This housing bolts a servo motor to its machine and holds stator and front bearing. Stations run rearward from the mounting face; x and y start at the axis.

- Machine: 100 mm square flange, four 9 mm holes on a 115 circle at 45°, pilot 95 j6, 3.5 high.
- Bearing: 52 × 15, stations 18 to 33.
- Bearing cap: 74 across, seat at 13, four M5 screws on a 62 circle at 45°.
- Steel stator, entering from behind: 92.09 ±0.05 across, 42.5 to 105.5; tab 7.5 wide at y 24.25, reaching x 44.5. Potted ends: from 31.5, 88.8 across, but inside 61 across only from 36; to 119.7, 91.6 across.
- Rear housing: spigot 92; bare land, 95 across, which seats on this housing's bare end at 126.2 and carries the earth; face at 127, with a gasket round the land; M4 thread-forming bolts at (±25.6, ±44.4), tips at 4.7; 3 mm dowel at (46.8, 15.5).
- Rating plate: 68 × 36 × 0.2, on −x at 77.5.
- Loads: 18 Nm, 870 N at the bearing, 120 W of heat.
- IP65; 4,000 a year.

The housing must centre a bearing and a stator, and lead 120 W to the air. At 4,000 a year that suits die-cast A380, with both ends turned, the cap's and dowel's holes drilled, and paint outside.

The stator room is cast with 0.6° draft, then turned to 92 from station 42.5 on. The steel is 0.09 larger, so the housing is shrunk over it. The wall is 4 mm at the middle of a side, and 3.7 under the rating plate. Eight cored flutes thin the heavy corners; four of them lead the M4 bolts forward, and one takes the stator's tab, which holds the 18 Nm if heat slackens the fit.

The bolt holes are blind and stop 2.5 mm behind the mounting face, so they open no way for water. The bolts get 8.3 mm of thread. The bearing sits in a boss with a 3.5 mm wall, against a shoulder with a 46 mm hole. In front, a recess with four ribs takes the cap. A pocket 0.3 deep sinks the rating plate.

The model, in build123d:

```python
"""Main housing."""

from math import cos, radians, sin, sqrt, tan
from build123d import *

def polar(radius, angle):
    return radius * cos(radians(angle)), radius * sin(radians(angle))


def lean(depth, angle):
    """How far a drafted wall moves over its depth."""
    return depth * tan(radians(angle))


def four(x, y):
    return [(x, y), (-x, y), (-x, -y), (x, -y)]


FRAME = 100
HALF = FRAME / 2
SEAM = 127
BAND_FLAT, BAND, BAND_BEVEL, BAND_DRAFT = 29.7, 31.1, 1.4, 2  # half widths of the flat band on each side
CORNER_FRONT = 49
CORNER = 50.5
STEP_FRONT = 41.5
STEP_RUN = 2
CORE_DRAFT, CAST_R = 1.5, 1
LEAD = 0.5  # lead-in chamfers
FLANGE_T, FLANGE_CUT, FLANGE_BLEND, FLANGE_DRAFT = 10, 5, 2, 1
BOLT_CIRCLE, BOLT_HOLE = 115, 9
BOLTS = [polar(BOLT_CIRCLE / 2, 45 + 90 * i) for i in range(4)]
PILOT_D, PILOT_H = 95, 3.5
RECESS_D, RECESS_DRAFT, RECESS_FLOOR = 83.5, 3.5, 13.5
RIB_W, RIB_TIP_R, RIB_FOOT_R = 3, 40.3, 37.5
PLATE_L = 68
PLATE_W = 36
PLATE_AT = 77.5
PLATE_SINK = 0.3
FILM_CORNER = 1.5
CAP_D = 74
CAP_SEAT = 13
CAP_SCREWS = [polar(31, 45 + 90 * i) for i in range(4)]
FRONT_BEARING, FRONT_BEARING_AT = (25, 52, 15), 18
BEARING_PLAY = 0.015
FRONT_SHOULDER = FRONT_BEARING_AT + FRONT_BEARING[2]
FRONT_WALL_END, FRONT_BOSS_D, FRONT_BOSS_END, FRONT_SHOULDER_D = 17, 59, 35, 46
FRONT_EAR_D, FRONT_EAR_END = 10, 30
SEAT_LEAD = 0.4
LAND_H = 0.8
MAIN_END = SEAM - LAND_H
TIE_SCREWS = four(25.6, 44.4)
TIE_PILOT = 3.6
TIE_BOSS_D = 8
DOWEL_D = 3
DOWEL_DEPTH = 6
DOWEL_XY = (46.8, 15.5)
FLUTE_X, FLUTE_Y, FLUTE_R = (19.5, 29), (30, 47.9), 3  # at the rear joint
ROOM_DRAFT, ROOM_STOCK, ROOM_FLOOR, TIE_FLOOR, TIE_PILOT_END = 0.6, 0.2, 6.5, 13, 2.5
CUP_D, CUP_BEVEL, CUP_WEB = 85, 3.5, 10
PITCH = {2.5: 0.45, 3: 0.5, 4: 0.7, 5: 0.8, 6: 1, 8: 1}
THREAD_DEPTH = {2.5: 6.5, 3: 7, 4: 9.5, 5: 10.5, 6: 16}
STATOR_D = 92
STACK_AT = 42.5


def half_section(points):
    """A sketch of (radius, z) points, to be revolved."""
    with BuildSketch(Plane.XZ) as section:
        Polygon(*points, align=None)
    return section.sketch


def bore(points):
    """The half section of a room whose wall runs through the points."""
    return half_section([(0, points[0][1]), *points, (0, points[-1][1])])


def drill_depth(d, depth=None):
    return (depth or THREAD_DEPTH[d]) + 3 * PITCH[d]


def tapped_hole(d, depth=None):
    """A blind thread toward +z, with the core hole beyond it."""
    core, depth, deep = (d - PITCH[d]) / 2, depth or THREAD_DEPTH[d], drill_depth(d, depth)
    with BuildPart() as hole:
        revolve(half_section([(0, 0), (d / 2, 0), (d / 2, depth), (core, depth), (core, deep), (0, deep + lean(core, 20))]), Axis.Z)
    return hole.part


def post(d, z0, z1, draft=CORE_DRAFT):
    """A drafted boss that is d across at its free end z1."""
    with BuildPart() as boss:
        revolve(bore([(d / 2 + lean(abs(z1 - z0), draft), z0), (d / 2, z1)]), Axis.Z)
    return boss.part


def footed_post(d, z0, z1, draft=CORE_DRAFT):
    """A boss that blends into the wall at z0; its foot reaches a little into that wall."""
    root = d / 2 + lean(z1 - z0, draft)
    rim = root + CAST_R + 0.2
    with BuildSketch(Plane.XZ) as section:
        Polygon((0, z0 - 0.5), (rim, z0 - 0.5), (rim, z0), (root, z0), (d / 2, z1), (0, z1), align=None)
        fillet(section.vertices().sort_by_distance((root, z0))[0], CAST_R)
    with BuildPart() as boss:
        revolve(section.sketch, Axis.Z)
    return boss.part


def body_outline(corner):
    """The section of the body: four flat bands, and between them corner faces at that distance from the axis."""
    top, slope = HALF - BAND_BEVEL, tan(radians(BAND_DRAFT))
    root = (corner * sqrt(2) - BAND - slope * top) / (1 - slope)
    eighth = [(HALF, BAND_FLAT), (top, BAND), (root, corner * sqrt(2) - root)]
    quarter = eighth + [(y, x) for x, y in reversed(eighth)]
    with BuildSketch() as outline:
        Polygon(*[Vector(p).rotate(Axis.Z, 90 * i) for i in range(4) for p in quarter], align=None)
    return outline.sketch


def body(stations):
    """A length of the body through (corner distance, z) stations."""
    start, end = stations[0][1], stations[-1][1]
    diagonal = Plane((0, 0, 0), x_dir=(1, 1, 0), z_dir=(1, -1, 0))
    with BuildPart() as skin:
        extrude(body_outline(CORNER_FRONT - 1).moved(Pos(Z=start)), end - start)
        for turn in (0, 90, 180, 270):
            with BuildSketch(diagonal.rotated((0, 0, turn))):
                Polygon((BAND, start), *stations, (BAND, end), align=None)
            extrude(amount=10, both=True)
    return skin.part


FRONT_SEAT_R = (FRONT_BEARING[1] + BEARING_PLAY) / 2
FRONT_BORE = [(FRONT_SEAT_R + LEAD, CAP_SEAT), (FRONT_SEAT_R, CAP_SEAT + 2 * LEAD), (FRONT_SEAT_R, FRONT_SHOULDER),
              (FRONT_SHOULDER_D / 2, FRONT_SHOULDER), (FRONT_SHOULDER_D / 2, FRONT_BOSS_END)]
STATOR_SEAT = [(STATOR_D / 2, STACK_AT), (STATOR_D / 2, MAIN_END - 2 * LEAD), (STATOR_D / 2 + SEAT_LEAD, MAIN_END)]
PILOT = [(PILOT_D / 2 - LEAD, -PILOT_H), (PILOT_D / 2, LEAD - PILOT_H), (PILOT_D / 2, 0)]


def flange_back(front=0):
    """The flange thins outward, so that the die's slides draw off it."""
    return bore([(FRAME, front), *[(r, FLANGE_T + lean(BOLT_CIRCLE / 2 - r, FLANGE_DRAFT)) for r in (FRAME, BAND)]])


def fixing_hole(front=0):
    """Cast to size, within H14, which keeps the flange's corners as thin as they can be."""
    return post(BOLT_HOLE, front, FLANGE_T + 0.2, 0.9)


def corner_planes(z, across):
    """Planes at z that take a shape from the right corner of the top band to the corners of the top and bottom bands, or of the two side bands."""
    turns = (90, 270) if across else (0, 180)
    return [Plane((0, 0, z), x_dir=(*polar(hand, turn), 0), z_dir=(0, 0, hand)) for turn in turns for hand in (1, -1)]


def stator_room(end=MAIN_END):
    """The room as cast: round, with a flute in each band's corners. Four flutes lead the housing screws to their holes."""
    def inset(z):
        return lean(MAIN_END - z, ROOM_DRAFT)
    with BuildPart() as room:
        revolve(bore([(STATOR_D / 2 - ROOM_STOCK - inset(z), z) for z in (ROOM_FLOOR, end)]), Axis.Z)
        beside_boss = TIE_SCREWS[0][1] - TIE_BOSS_D / 2 + inset(ROOM_FLOOR)
        for across, top, floor, mouth in ((True, FLUTE_Y[1], ROOM_FLOOR, end), (False, FLUTE_Y[1], TIE_FLOOR, end), (False, beside_boss, ROOM_FLOOR, TIE_FLOOR)):
            for planes in zip(corner_planes(floor, across), corner_planes(mouth, across)):
                for plane in planes:
                    step = inset(plane.origin.Z)
                    with BuildSketch(plane):
                        with Locations((sum(FLUTE_X) / 2, (FLUTE_Y[0] + top) / 2)):
                            RectangleRounded(FLUTE_X[1] - FLUTE_X[0] - 2 * step, top - FLUTE_Y[0] - 2 * step, FLUTE_R - step)
                loft(ruled=True)
    return room.part


def flange_outline():
    with BuildSketch() as flange:
        Rectangle(FRAME, FRAME)
        chamfer(flange.vertices(), FLANGE_CUT)
        fillet(flange.vertices(), FLANGE_BLEND)
    return flange.sketch


recess_foot = RECESS_D / 2 - lean(RECESS_FLOOR + PILOT_H, RECESS_DRAFT)
with BuildPart() as housing:
    extrude(flange_outline(), FLANGE_T + 1)
    revolve(flange_back(), Axis.Z, mode=Mode.INTERSECT)
    add(body([(CORNER_FRONT, 0), (CORNER_FRONT, STEP_FRONT), (CORNER, STEP_FRONT + STEP_RUN), (CORNER, MAIN_END)]))
    revolve(bore(PILOT), Axis.Z)
    # Stator room, the cup round the front recess with its four webs, and the bearing boss
    add(stator_room(), mode=Mode.SUBTRACT)
    revolve(bore(STATOR_SEAT), Axis.Z, mode=Mode.SUBTRACT)
    revolve(bore([(CUP_D / 2 + 0.5, ROOM_FLOOR), (CUP_D / 2, FRONT_WALL_END - CUP_BEVEL), (CUP_D / 2 - CUP_BEVEL, FRONT_WALL_END)]), Axis.Z)
    for turn in (0, 90):
        with BuildSketch(Plane.XY.offset(ROOM_FLOOR).rotated((0, 0, turn))):
            Rectangle(STATOR_D + 2, CUP_WEB)
        extrude(amount=FRONT_WALL_END - ROOM_FLOOR, taper=2 * CORE_DRAFT)
    add(footed_post(FRONT_BOSS_D, FRONT_WALL_END, FRONT_BOSS_END))
    with Locations(*CAP_SCREWS):
        add(footed_post(FRONT_EAR_D, FRONT_WALL_END, FRONT_EAR_END))
    # Front recess, with the cap's seat and four ribs
    revolve(bore([(RECESS_D / 2, -PILOT_H), (recess_foot, RECESS_FLOOR - 1), (recess_foot - 1, RECESS_FLOOR), (CAP_D / 2, RECESS_FLOOR), (CAP_D / 2 - LEAD, CAP_SEAT)]), Axis.Z, mode=Mode.SUBTRACT)
    for turn in (0, 90, 180, 270):
        for z, tip, width in ((-PILOT_H, RIB_TIP_R, RIB_W), (RECESS_FLOOR, RIB_FOOT_R, RIB_W + 2 * lean(RECESS_FLOOR + PILOT_H, CORE_DRAFT))):
            with BuildSketch(Plane.XY.offset(z).rotated((0, 0, turn))):
                with Locations((tip, 0)):
                    Rectangle(RECESS_D / 2 + 1 - tip, width, align=(Align.MIN, Align.CENTER))
        loft(ruled=True)
    revolve(bore(FRONT_BORE), Axis.Z, mode=Mode.SUBTRACT)
    # Recess for the rating plate
    with BuildSketch(Plane((-HALF, 0, PLATE_AT), x_dir=(0, 0, 1), z_dir=(1, 0, 0))):
        RectangleRounded(PLATE_L + 1, PLATE_W + 1, FILM_CORNER + 0.5)
    extrude(amount=PLATE_SINK, mode=Mode.SUBTRACT)
    with Locations(*BOLTS):
        add(fixing_hole(), mode=Mode.SUBTRACT)
    with Locations(*[Pos(x, y, CAP_SEAT) for x, y in CAP_SCREWS]):
        add(tapped_hole(5), mode=Mode.SUBTRACT)
    with Locations(*TIE_SCREWS):
        add(post(TIE_PILOT, TIE_FLOOR, TIE_PILOT_END, 0.6), mode=Mode.SUBTRACT)
    with Locations((*DOWEL_XY, MAIN_END)):
        Hole(DOWEL_D / 2, DOWEL_DEPTH)

result = housing.part
```
